Where the two guiding arms of a van's rear axle come together, a single piece must join them to the ball joint that ties the axle to the frame. Taking the ball's centre as datum, the joint's housing is 46 mm across and is held from below by M8 screws 35 mm to either side, its flange bearing 5 mm below the centre; the arms are tubes 40 mm wide with their tops at that same level, starting 42 mm to the side and 43 mm back and spreading outward at 30 degrees. The ball passes 5.4 kN up or down and 3.2 kN fore and aft, in road spray, and 400 vans are built a year.

Housing flange and arm tops share one level, so a flat plate lying on both does the whole job. Laser cutting gives its outline and the 46.5 mm hole for the housing in one go.

The critical section is where the arms begin, about 33 mm behind the ball. There 5,400 N makes 0.18 kN m, and the plate is 120 mm wide. At 10 mm thickness that is about 90 MPa, comfortable for S235. The same 10 mm gives the M8 screws enough thread in the plate, so no nuts are needed on top.

Around the ball the plate is 100 mm wide, which leaves 11 mm outside the threads. Further back its edges flare to 221 mm and follow the arms, standing a little outside them. That leaves a ledge for a long fillet weld along each tube, so the fore-and-aft thrust goes in over a length and not at the tubes' ends. The outline's corners are rounded at 8 mm.

CAD program (CadQuery, mm):

```python
"""Nose plate. Z = 0 is its underside, 5 below the ball's centre; Y points back."""

import cadquery as cq

ARM_T = 10


def both_sides(half):
    return half + [(-x, y) for x, y in half[::-1]]


JOINT_SCREWS = 35
JOINT_D = 46

outline = both_sides([(50, -34), (50, 20), (112, 100), (100, 120)])

result = (
    cq.Workplane("XY")
    .polyline(outline)
    .close()
    .extrude(ARM_T)
    .edges("|Z")
    .fillet(8)
    .pushPoints([(0, 0)])
    .circle((JOINT_D + 0.5) / 2)
    .cutBlind(ARM_T)
    .pushPoints([(JOINT_SCREWS, 0), (-JOINT_SCREWS, 0)])
    .circle(8 / 2)
    .cutBlind(ARM_T)
)
```
